- Job: the crossbar on which the low end of a home exercise machine stands.
- Datum: the middle of the bar, on its axis.
- It lies in a curved steel saddle of 19 mm inside radius, 148 mm long and 2.5 mm thick, which sits on its upper side, turned 41° from the top toward the machine's high end when the slope is steepest. The saddle has two 9 mm holes, 61.5 mm either side of the middle.
- Soft caps push onto both ends and stand on the floor.
- Load: up to 800 N down through the saddle, with up to 80 N m of sideways tilt when the user kneels on one knee; 1.5 times both without yielding.
- The machine may be 530 mm wide and should not rock sideways.
- The fitter has a spanner on the upper side only.
- Indoors, with sweat and floor cleaning.
- 30,000 a year.

The saddle's radius sets a 38 mm round tube. Mild steel, sawn to length and powder coated, is the cheapest way to fill it.

I make it 444 mm long, which gives a wide stance and leaves room for the caps within 530 mm.

Two M8 carriage bolts come up from below. Their square necks sit in 8.5 mm square holes, so they cannot turn while the nuts are tightened from above. The holes are drilled through both walls in a jig and then broached square.

The holes are also the weakest section. With the tilt, one end carries 400 + 80 / 0.42 = 590 N, at most 160 mm outside its hole: 94 N m. With the holes taken out, the 1.2 mm wall leaves a modulus of about 870 mm³ for a load in line with the bolts; the real load, at least 41° off them, stresses the bar a little less. That gives 108 MPa, or about 162 MPa at 1.5 times the load, against a yield of 235 MPa.

The model, in OpenSCAD:

```openscad
// Rear foot. z runs along the bolts, which lean 41° from upright at the steepest slope.

$fn = 96;

FOOT_D = 38;
REAR_FOOT_WALL = 1.2;
REAR_FOOT_L = 444;
FOOT_BOLT_Y = 61.5;
NECK_HOLE = 8.5; // square, for the neck of a carriage bolt DIN 603 M8
SIDES = [1, -1];

// A round tube along y.
module tube(d, wall, length) {
    rotate([90, 0, 0])
        linear_extrude(height = length, center = true)
            difference() {
                circle(d = d);
                circle(d = d - 2 * wall);
            }
}

module neck_holes() {
    for (s = SIDES)
        translate([0, s * FOOT_BOLT_Y, 0])
            cube([NECK_HOLE, NECK_HOLE, 2 * FOOT_D], center = true);
}

difference() {
    tube(FOOT_D, REAR_FOOT_WALL, REAR_FOOT_L);
    neck_holes();
}
```
